For the spray head of a farm drone, 80,000 a year, we need the body that holds a sealed motor and leads pesticide to a disc spinning at 20,000 rpm below it. Measured down from the motor's mounting face, the motor is 35.5 mm across and 49 mm long, fixed by two M3 screws 25 mm apart with a cable beside them, and its free end must be steadied; the 70 mm disc's cover has a 52 mm eye that starts 61 mm down, and liquid must fall into that eye. Two half shells grip the body's top, which has to be 50 mm across, with an M3 screw from either side 8 mm down, and an M8 hose union with 9 mm of thread enters square to those screws 39 mm down.

The body is a cup round the motor, and the gap between them can carry the liquid, so no separate channel is needed. PA6-GF30, injection moulded with a slide for the inlet, gives stiffness and holds threads and inserts.

The top is 3 mm thick, with two screw holes and a 10 mm hole for the cable. The wall is 3.2 mm and leaves 4 mm round the motor at the top, and 4.9 mm at its free end. Liquid enters through a 13 mm boss, drilled and tapped M8 after moulding, and runs down inside. A thin ring, 45.8 to 49.4 mm across, ends 1 mm above the disc's cover and drops the liquid inside its 52 mm eye.

Threaded inserts sit at two heights. The upper pair, one on either side, takes the shells' screws. The lower three are 120° apart, with one opposite the inlet, and their screws touch the motor near its free end. Two screws that face each other would steady it along one line only: across that line only friction at their tips would help the two fixing screws, which lie on the same line, while the disc's unbalance pulls all ways round. At the bottom the body flares to 78 mm, and so covers the disc.

The model, in CadQuery:

```python
"""Atomizer housing. z runs down the motor's axis, and the motor's mounting face is at z = 311."""

import math
import cadquery as cq

RIGHT = (1, 0, 0)
LEFT = (-1, 0, 0)
BOTH = (1, -1)
DRAFT = 1
INSERT_D = 4  # the hole for a heat-set M3 insert
LANCE_HOSE = 8
HEAD_TOP, HEAD_SCREW_Z, STEADY_Z, INLET_Z, INLET_L, FLARE_Z, FLARE_D = 308, 319, 352, 350, 34, 371, 78
ATOMIZER_SCREW = 12.5


def sin(degrees):
    return math.sin(math.radians(degrees))


def cos(degrees):
    return math.cos(math.radians(degrees))


def tan(degrees):
    return math.tan(math.radians(degrees))


def revolved(profile):
    """A profile of (radius, z) or (radius, z, fillet) turned about z."""
    points = [c[:2] for c in profile]
    sketch = cq.Sketch().polygon([*points, points[0]])
    for x, y, *own in profile:
        if own:
            sketch = sketch.reset().vertices(cq.selectors.NearestToPointSelector((x, y, 0))).fillet(own[0])
    return cq.Workplane("XZ").placeSketch(sketch.reset()).revolve(360, (0, 0, 0), (0, 1, 0))


def post(at, along, d, length, draft=0):
    """A round of diameter d at its start that narrows along its length."""
    return cq.Solid.makeCone(d / 2, d / 2 - length * tan(draft), length, cq.Vector(*at), cq.Vector(*along))


def cored(at, along, d, length, draft=DRAFT):
    """A moulded hole of diameter d at its start that widens along its length."""
    return post(at, along, d, length, -draft)


def ring(bore, d, z0, z1, draft=0):
    lean = abs(z1 - z0) * tan(draft)
    return revolved([(bore / 2, z0), (d / 2, z0), (d / 2 - lean, z1), (bore / 2 + lean, z1)])


def head_radius(z):
    return 25 + (z - HEAD_TOP) * tan(DRAFT)


# machined holes: at, along, d, depth
HOUSING_HOLES = [((0, s * 26, HEAD_SCREW_Z), (0, -s, 0), INSERT_D, 5) for s in BOTH] + [((-INLET_L, 0, INLET_Z), RIGHT, LANCE_HOSE, 12.5)]
HOUSING_HOLES += [((26 * cos(a), 26 * sin(a), STEADY_Z), (-cos(a), -sin(a), 0), INSERT_D, 5) for a in (0, 120, 240)]  # their screws steady the motor; the first is opposite the inlet
machined = True

knee, rim = FLARE_Z - 11, FLARE_D / 2
housing = revolved([(0, HEAD_TOP), (head_radius(HEAD_TOP), HEAD_TOP, 2), (head_radius(knee), knee, 3), (rim - 0.2, FLARE_Z - 6), (rim, FLARE_Z), (0, FLARE_Z)])
housing = housing.union(cq.Workplane(obj=post((-22, 0, INLET_Z), LEFT, 13, INLET_L - 22, DRAFT)))
housing = housing.cut(
    revolved([(0, HEAD_TOP + 3), (head_radius(HEAD_TOP) - 3.2, HEAD_TOP + 3), (head_radius(knee) - 3.2, knee + 2, 4), (rim - 2.7, FLARE_Z - 4), (rim - 2.5, FLARE_Z), (0, FLARE_Z)])
)
housing = housing.union(ring(45.8, 49.4, knee - 2, FLARE_Z, DRAFT))  # leads the liquid into the disc's eye
housing = housing.cut(cq.Workplane(obj=cored((-21, 0, INLET_Z), LEFT, 6, INLET_L - 21, 0.6)))
for x, y, d in ((0, ATOMIZER_SCREW, 3.4), (0, -ATOMIZER_SCREW, 3.4), (-8, 0, 10)):
    housing = housing.cut(cq.Workplane(obj=cored((x, y, HEAD_TOP), (0, 0, 1), d, 3)))
if machined:
    for at, along, d, depth in HOUSING_HOLES:
        housing = housing.cut(cq.Workplane(obj=cq.Solid.makeCylinder(d / 2, depth, cq.Vector(*at), cq.Vector(*along))))

result = housing
```
